Design the housing that joins a metal horn, a tweeter and a robot's front wall. Datum: the wall's outer face, on the horn's axis; forward is plus.

The wall is ABS, 2 thick, with a 54.4 hole. The horn is 1.2 sheet. The back of its flat floor lies at −6.7, and from there its outside widens from radius 18.6, at 35° to the axis, to a 65 mm rim whose back lies at +8.3. The tweeter, 40 across, sits behind, face forward, with a 14 mm throat and three M3 threads, 7 deep, on radius 12. M3 × 10 screws enter through the horn's floor and must clamp all three.

The sound must pass from tweeter to horn without a step. A 30 N knock may land anywhere on the horn's rim. The housing shows from the side and should be black. 20 a year, for dry rooms.

All the interfaces are round and share one axis, so I turn the housing from black ABS rod in two chuckings and drill its three holes in a jig. It then glues well to a plastic wall.

A spigot, 54 × 3, centres it in the wall. The shoulder outside, 63 across, gives about 790 mm² for the glue and passes a knock to the wall in compression. The back tapers from 54 to 44.

The floor is 2.8 thick. With the horn's 1.2, that leaves 6 mm of a 10 mm screw in the tweeter's 7 mm thread. Its 14 mm hole continues the throat.

The bore is a cone, from radius 19.5 to 29.5, which stays clear of the horn, so that only the floor locates it. The front edge ends at +8, 0.3 behind the horn's rim. The screws can then pull the floor tight, while a knocked rim soon finds support.

CAD program (OpenSCAD, mm):

```openscad
// Horn barrel.

$fn = 192;

M3_FREE = 3.4;
HORN_PROUD = 9.5;
HORN_DEPTH = 15;
HORN_T = 1.2;
THROAT_D = 14;
HORN_SCREW_R = 12;
HORN_SCREWS = 3;
HORN_BACK = HORN_PROUD - HORN_DEPTH - HORN_T;  // from the front wall's face
BARREL_D = 63;
BARREL_PROUD = 8;
BARREL_SPIGOT = 54;
BARREL_SPIGOT_L = 3;
BARREL_FLOOR = 2.8;
BARREL_BACK_R = 22;
BARREL_BORE = [19.5, 29.5];
BARREL_BACK = HORN_BACK - BARREL_FLOOR;

eps = 0.01;

module barrel() {
    outer = BARREL_D / 2;
    spigot = BARREL_SPIGOT / 2;
    difference() {
        rotate_extrude()
            polygon([
                [THROAT_D / 2, BARREL_BACK],
                [BARREL_BACK_R, BARREL_BACK],
                [spigot, -BARREL_SPIGOT_L],
                [spigot, 0],
                [outer, 0],
                [outer, BARREL_PROUD],
                [BARREL_BORE[1], BARREL_PROUD],
                [BARREL_BORE[0], HORN_BACK],
                [THROAT_D / 2, HORN_BACK]
            ]);
        for (i = [0 : HORN_SCREWS - 1])
            rotate([0, 0, i * 360 / HORN_SCREWS])
                translate([HORN_SCREW_R, 0, BARREL_BACK - eps])
                    cylinder(d = M3_FREE, h = BARREL_FLOOR + 2 * eps);
    }
}

barrel();
```
